Three cables, up to 7.2 mm thick, leave a moving carriage through a channel in its underside, and must not sag onto the fixed wall that they cross. Taking the first of two M3 threads as datum, with the second 7.5 mm outboard: the channel runs outboard, its edges 4.5 and 17 mm to one side of the screw line, and ends at the carriage's outer face, 32 mm out. From 21 mm out to that face the carriage has a skirt that hangs 7 mm below the underside, and the channel cuts right through it. The wall's rubber strip begins 13 mm out, only 2 mm below the underside; a guide block ends 7.8 mm to the other side of the screw line. The cables press lightly, at up to 5 m/s, and 300 covers are fitted yearly.

With 2 mm between carriage and strip, a 1 mm plate leaves 1 mm of running clearance. Stainless 304 is stiff enough at that thickness to bridge the channel from one side, and it needs no coating that cables could rub off.

The screws can't go over the wall, because their heads would hit the strip. They sit in a tab 15 mm wide that ends 11.5 mm out, clear of the strip and also of the guide block. From there a tongue 11.5 mm wide follows the channel, 0.5 mm inside each edge, and stops 0.5 mm short of the outer face so that nothing catches on it.

It is laser-cut flat, with rounded corners, and tumbled so that no edge scores a cable. Two 3.4 mm holes stop it from turning.

The part in CadQuery (millimetres):

```python
"""Duct cover. The origin is at its first screw, on the lower face; the upper face, at z = 1, lies on the carriage's underside."""

import cadquery as cq

CLEAR = {2: 2.4, 3: 3.4, 4: 4.5, 5: 5.5, 6: 6.6, 8: 9}  # clearance holes by thread
CARRIAGE_W = 219
WING_OUT = CARRIAGE_W / 2
CHANNEL_Y = 138
CHANNEL_W = 12.5
DUCT_T = 1
DUCT_FROM = 74
DUCT_TO = 89
DUCT_TAB = 9
DUCT_PLAY = 0.5
DUCT_SCREWS = (77.5, 85)
DUCT_HOLES = [(x, CHANNEL_Y - DUCT_TAB / 2) for x in DUCT_SCREWS]
DUCT_OUTLINE = [(DUCT_FROM, CHANNEL_Y - DUCT_TAB), (DUCT_TO, CHANNEL_Y - DUCT_TAB), (DUCT_TO, CHANNEL_Y + DUCT_PLAY),
                (WING_OUT - DUCT_PLAY, CHANNEL_Y + DUCT_PLAY), (WING_OUT - DUCT_PLAY, CHANNEL_Y + CHANNEL_W - DUCT_PLAY),
                (DUCT_FROM, CHANNEL_Y + CHANNEL_W - DUCT_PLAY)]

plate = (
    cq.Workplane("XY", origin=(-DUCT_HOLES[0][0], -DUCT_HOLES[0][1], 0))
    .polyline(DUCT_OUTLINE).close()
    .extrude(DUCT_T)
    .edges("|Z exc (<X or <Y)").fillet(1)
    .edges("|Z and (<X or <Y)").fillet(2)
    .pushPoints(DUCT_HOLES)
    .circle(CLEAR[3] / 2)
    .cutBlind(DUCT_T)
)

result = plate
```
